Design the line and neutral pin of a C14 inlet; one shape serves both. It takes 10 A from the supply connector to a copper bar inside the adapter.

Datum: the inlet's floor, on the pin's axis. In front, the standard wants a blade 4 x 2 mm that stands out 11.5 to 13.0 mm and enters a spring contact easily. Behind the floor, 6.8 mm of glass-filled plastic is moulded round the pin.

The bar is 1 mm thick and lies flat, its underside 2 mm off the axis. Its front edge is 7.85 mm behind the floor, and it has a hole 2.6 long x 2.1 wide that starts 9.55 behind the floor. The joint must hold itself while it is soldered.

The connector pulls with up to 50 N over three pins, so about 17 N here. The pin may reach 70 C, in dry air. Our presses cannot coin 2 mm strip. 200,000 a year.

Everything on this pin can lie in one 2 mm thickness, so it is stamped from brass C260 strip and nickel plated. The 4 x 2 mm section carries 10 A at 1.25 A/mm².

The blade stands out 12.2 mm. Over its last 1.8 mm all four sides slope in by 0.6, down to a tip of 2.8 x 0.8 mm. The flat faces are ground there, since the tip cannot be coined.

A shoulder 5.4 mm wide lies 1 to 3 mm behind the floor. It offers 2 x 0.7 x 2 = 2.8 mm² to the plastic, so 17 N presses with about 6 MPa.

Behind the plastic, the tail has a 1.8 mm notch for the bar and then a tang that passes through the bar's hole. The tang is staked forward, and its lip reaches about 0.8 mm over the bar and clamps it for soldering.

CAD program (CadQuery, mm):

```python
"""Live pin."""

import cadquery as cq

SHROUD_L = 20
RECESS_DEPTH = 17
PIN_W = 4
PIN_T = 2
LIVE_PIN_OUT = 12.2
PIN_TIP_L, PIN_TIP_TAPER, PIN_R = 1.8, 0.6, 0.5
CARRIER_NECK_L = 1.8
CARRIER_HEAD_L = 2
PIN_SHOULDER_W, PIN_SHOULDER_L, PIN_SHOULDER_SUNK, PIN_TAIL_SUNK = 5.4, 2, 1, 1
CARRIER_L = SHROUD_L - RECESS_DEPTH + CARRIER_NECK_L + CARRIER_HEAD_L  # from the shroud's floor
PIN_TAIL = (1, 1.8, 2.5)
TANG_PROUD, STAKE_H, TAIL_R = 0.6, 0.45, 0.3
BAR_T = 1
TAIL_TOP = PIN_W / 2 + BAR_T + TANG_PROUD


def rounded(corners, thickness):
    """A plate, centred on XY, from corners (x, y, radius)."""
    plate = (
        cq.Workplane("XY")
        .workplane(offset=-thickness / 2)
        .polyline([c[:2] for c in corners])
        .close()
        .extrude(thickness)
    )
    for x, y, r in corners:
        if r:
            plate = plate.edges("|Z").edges(cq.selectors.NearestToPointSelector((x, y, 0))).fillet(r)
    return plate


def symmetric(half):
    """The corners on the +x side, from the bottom up, and their mirror image."""
    return half + [(-x, y, r) for x, y, r in reversed(half)]


def tail_outline(land, notch, tang, staked):
    """The corners of a tail, from its upper edge round its end: (distance behind its moulding, height, radius)."""
    seat, front, end = PIN_W / 2, land + notch, land + notch + tang
    head = [(front, TAIL_TOP, TAIL_R), (end, TAIL_TOP, TAIL_R)]
    if staked:
        lip, bar_top = front - tang * (TANG_PROUD / STAKE_H - 1), seat + BAR_T
        head = [(front, bar_top, 0), (lip, bar_top, 0), (lip, bar_top + STAKE_H, TAIL_R), (end, bar_top + STAKE_H, TAIL_R)]
    return [(land, TAIL_TOP, 0), (land, seat, 0), (front, seat, 0), *head, (end, -seat, TAIL_R)]


def pin_outline(out, staked):
    """The pin points along +y from the shroud's floor, with its tang toward +x."""
    w, front, rear = PIN_W / 2, -PIN_SHOULDER_SUNK, -PIN_SHOULDER_SUNK - PIN_SHOULDER_L
    blade = symmetric([(w, rear, 0), (PIN_SHOULDER_W / 2, rear, TAIL_R), (PIN_SHOULDER_W / 2, front, TAIL_R), (w, front, 0),
                       (w, out - PIN_TIP_L, PIN_R), (w - PIN_TIP_TAPER, out, PIN_R)])
    tail = [(-PIN_TAIL_SUNK, w, 0), (-PIN_TAIL_SUNK, TAIL_TOP, TAIL_R), *tail_outline(*PIN_TAIL, staked)]
    return blade + [(height, -CARRIER_L - behind, r) for behind, height, r in reversed(tail)]


def make_pin(out, staked=True):
    pin = rounded(pin_outline(out, staked), PIN_T)
    # lead-in on both flat faces
    lead_in = (
        cq.Workplane("YZ")
        .polyline([(out - PIN_TIP_L, PIN_T / 2), (out, PIN_T / 2 - PIN_TIP_TAPER), (out, PIN_T / 2)])
        .close()
        .extrude(PIN_W, both=True)
    )
    return pin.cut(lead_in).cut(lead_in.mirror("XY"))


result = make_pin(LIVE_PIN_OUT)
```
